Three legs and a sloping launch rail meet in this part. It must hold the legs at their angles and give the rail's plate a firm seat.

Datum: the point where the head's upright axis meets the plate's underside.

- Plate: 138 diameter, sloping 16° down to the rear. Four M5 countersunk screws reach 10 mm below it, at 36 ahead and 6 behind along the slope, each 36 to either side.
- Legs: 41° from plumb, at −14°, 106° and 226° from the rearward direction. Each meets the head 22.5 off the axis and 25 below the datum, with an M8 stud 13 long and a shoulder of 16 mm. Drawn out fully, a leg has its foot 235 further out than its seat.
- Load: 230 N down, from the weight and a hand on the winch. At the shot the anchors take the level part of the recoil, 1920 N. The band's 2000 N along the rail also press down with 2000 × sin 16° = 551 N, and the anchor lines, which fall 0.37 m in 3.4 m, with 1920 × 0.37 / 3.4 = 209 N. With all of it on this head, that makes 990 N.
- The head should not stand out beyond the plate.
- It stands outdoors in sand and sun. 100 a year.

Three leg angles and one slope share an upright axis, so I start from a turned bowl of aluminium 6061-T6, 132 mm across, just inside the plate. An angle plate on the mill then gives the sloping top and the three leg seats. A casting would need a pattern and the same machining afterwards.

Each seat is an 18 mm spot face square to its leg, so the 16 mm shoulder bears all round and the thread is not bent. The M8 threads are 14 mm deep for a 13 mm stud. The M5 threads run 11.5 mm for the 10 mm of screw.

Shared evenly, 990 N puts 990 / 3 / cos 41° = 437 N along each leg while the feet grip. If they slide, each leg bends its seat with up to 330 N × 0.235 m = 78 N m. The shoulder then pries about 7 mm from the stud's axis and pulls the stud with 78 / 0.007 = 11.1 kN. Over 10 mm of thread, with half its cylinder carrying, that is 11100 / (π × 8 × 10 / 2) = 88 MPa, against about 160 MPa at which 6061-T6 yields in shear. The seats hold, so three overlapping pockets, 4 to 20 mm deep, take weight out from above.

The shallowest pocket is set by a leg. The tapping drill for the leg at −14° goes in 16.5 mm and ends 6.16 mm below the sloping top. A 6 mm pocket would leave 0.16 mm over it, and the drill would break through. That pocket is therefore 4 mm deep, which leaves 2.2 mm. A 12 mm recess sits in the front. The head is anodised black.

The part in CadQuery (millimetres):

```python
"""Tripod head. The origin lies on the upright axis at the bowl's foot, 33.5 below the datum; x points to the rear, y to the right, z up."""

import math
import cadquery as cq

rail_slope = 16
rail_height = 381
head_x = 340
head_plate_t = 6
bowl_screws = ((-36, 6), 36)
head_base, head_profile = 248, [(0, 0), (14, 0), (32, 15.1), (46, 18), (62, 34), (66, 42), (66, 56)]
bowl_recess = (12, 8)  # in the front of the bowl: d, depth
bowl_pockets = ((-14, 62, 58, 4), (-31, 30, 56, 20), (-15, 28, 96, 9))  # under the head plate: x, length, width, depth; the first stays clear of a leg's tapping drill
leg_splay = 41
leg_turn = -14
leg_mouth_r = 22.5
spot_face = 0.8
leg_tubes = ((16, 0.8), (14, 1))
leg_plug = (13, 4, 25)
leg_stud = 8
SIDES = (-1, 1)  # left, right


def sin(degrees):
    return math.sin(math.radians(degrees))


def cos(degrees):
    return math.cos(math.radians(degrees))


HEAD_TOP = cq.Plane(
    origin=(0, 0, rail_height - head_x * sin(rail_slope) - head_plate_t * cos(rail_slope) - head_base),
    xDir=(cos(rail_slope), 0, -sin(rail_slope)),
    normal=(sin(rail_slope), 0, cos(rail_slope)),
)
leg_mouth_z = ((leg_mouth_r - head_profile[1][0]) * sin(leg_splay) + spot_face) / cos(leg_splay)


def leg_place(top, turn, splay):
    """z runs down the leg, x is level and across it."""
    return cq.Plane(
        origin=top,
        xDir=(-sin(turn), cos(turn), 0),
        normal=(sin(splay) * cos(turn), sin(splay) * sin(turn), -cos(splay)),
    )


def tapped(place, points, d, thread, drilled):
    """Blind tapped holes: the thread, and the tapping drill's depth below it."""
    drill = d - {2: 0.4, 4: 0.7, 5: 0.8, 8: 1.2, 12: 1.8}[d]
    return (
        cq.Workplane(place)
        .pushPoints(points).circle(d / 2).extrude(-thread)
        .pushPoints(points).circle(drill / 2).extrude(-drilled)
    )


bowl_holes = [(x, side * bowl_screws[1]) for x in bowl_screws[0] for side in SIDES]
bowl_thread, leg_thread = (11.5, 13), (leg_plug[0] + 1, leg_plug[0] + 3.5)  # tapped, drilled
leg_mouths = [
    leg_place((leg_mouth_r * cos(a), leg_mouth_r * sin(a), leg_mouth_z), a, leg_splay)
    for a in (leg_turn, leg_turn + 120, leg_turn + 240)
]

head = (
    cq.Workplane("XZ")
    .polyline([*head_profile, (0, head_profile[-1][1])])
    .close()
    .revolve(360, (0, 0, 0), (0, 1, 0))
)
head = head.cut(cq.Workplane(HEAD_TOP).rect(300, 300).extrude(100))

for x, long, wide, deep in bowl_pockets:
    outline = cq.Sketch().rect(long, wide).vertices().fillet(12)
    head = head.cut(cq.Workplane(HEAD_TOP).center(x, 0).placeSketch(outline).extrude(-deep))

head = head.cut(tapped(HEAD_TOP, bowl_holes, 5, *bowl_thread))

for mouth in leg_mouths:
    head = head.cut(cq.Workplane(mouth).circle(leg_tubes[0][0] / 2 + 1).extrude(10))
    head = head.cut(tapped(mouth, [(0, 0)], leg_stud, *leg_thread))

head = head.cut(
    cq.Workplane("YZ", origin=(-head_profile[4][0] + bowl_recess[1], 0, head_profile[4][1]))
    .circle(bowl_recess[0] / 2)
    .extrude(-20)
)

result = head
```
